- Takes the play out of a vertical M10 x 1 steel lead screw that moves a saw's head. A fixed main nut on the same screw does the lifting.
- Seat: a bore of 13 mm, 8 deep, in the top of the main nut, on the screw's axis. Datum: the main nut's top face.
- An M4 set screw enters the seat from the side, 3.5 mm below the datum.
- Above the datum, the nearest wall is 8.5 mm from the screw's axis. The side from which the set screw enters is open.
- Worst load: 600 N downward, from the screw through this nut to the main nut. Top speed 300 rpm, mostly far slower.
- It must be possible to reset it as the threads wear.
- Grease and some water mist.
- Quantity: 50 a year.

This nut must turn in its seat to take up play and then stay put. I turn it from C360 brass, which cuts a clean fine thread and runs well on a steel screw.

The body is 12.98 mm across, a close sliding fit in the 13 mm seat, and 7 mm long, so it stays 1 mm off the seat's floor. The set screw meets it at mid-length and clamps it against the bore's wall, so nothing presses on the lead screw itself.

The downward load goes through a flange, not through the set screw. At 16 mm diameter it clears the nearby wall by 0.5 mm. Its bearing ring, from 13 to 16 mm, has 68 mm², so 600 N gives 9 MPa. The flange is 2.5 mm thick and adds to the thread, which is 9.5 mm long in all.

A smooth, round, greasy flange would leave nothing to turn the nut by when the threads have worn. So the flange's rim has six radial holes, 1.5 mm across and 2 mm deep, at half its thickness and 60° apart, for a pin put in from the open side. The pin can swing about 100° there, so the next hole comes into reach before the pin must stop. The holes leave 0.5 mm of brass above and below them, and 1 mm to the thread.

The model, in CadQuery:

```python
"""Z backlash nut. Its set screw clamps it in the main nut's seat, not against the lead screw.

Drawn upside down: z = 0 is the main nut's top face, and z points down into the seat.
"""

import cadquery as cq

LEAD_IN = 0.5
SLIP = 0.02  # off the shaft, in a reamed or bored hole
NUT_D, NUT_FLANGE_D = 10, 12
Z_BACKLASH_D = 13
Z_BACKLASH_L = 7
Z_BACKLASH_FLANGE = (16, 2.5)
PIN_HOLES, PIN_HOLE_D, PIN_HOLE_DEEP = 6, 1.5, 2  # in the flange's rim, for the pin that turns the nut
SCREW_D, Z_SCREW_D = 6, 10


def turned(*corners):
    """Revolves an outline of (diameter, z) about z."""
    return cq.Workplane("XZ").polyline([(d / 2, z) for d, z in corners]).close().revolve(360, (0, 0), (0, 1))


def outside(d, z0, z1, c0=LEAD_IN, c1=LEAD_IN):
    """A rising run of an outline along a shaft, with its ends chamfered."""
    return ([(d - 2 * c0, z0)] if c0 else []) + [(d, z0 + c0), (d, z1 - c1)] + ([(d - 2 * c1, z1)] if c1 else [])


def inside(d, z1, z0, c1=LEAD_IN, c0=LEAD_IN):
    """A falling run of an outline along a bore, with its mouths chamfered."""
    return ([(d + 2 * c1, z1)] if c1 else []) + [(d, z1 - c1), (d, z0 + c0)] + ([(d + 2 * c0, z0)] if c0 else [])


def screw_nut(length, flange, d=NUT_D, flange_d=NUT_FLANGE_D, screw=SCREW_D):
    return turned(*outside(flange_d, -flange, 0, 0.3, 0), *outside(d - SLIP, 0, length, 0), *inside(screw, length, -flange, 0.3, 0.3))


flange_d, flange = Z_BACKLASH_FLANGE

nut = screw_nut(Z_BACKLASH_L, flange, Z_BACKLASH_D, flange_d, Z_SCREW_D)

pin_hole = (  # each cylinder's middle lies on the rim, so half of it cuts
    cq.Workplane("YZ", origin=(flange_d / 2, 0, -flange / 2))
    .circle(PIN_HOLE_D / 2)
    .extrude(PIN_HOLE_DEEP, both=True)
)
for i in range(PIN_HOLES):
    nut = nut.cut(pin_hole.rotate((0, 0, 0), (0, 0, 1), i * 360 / PIN_HOLES))

result = nut
```
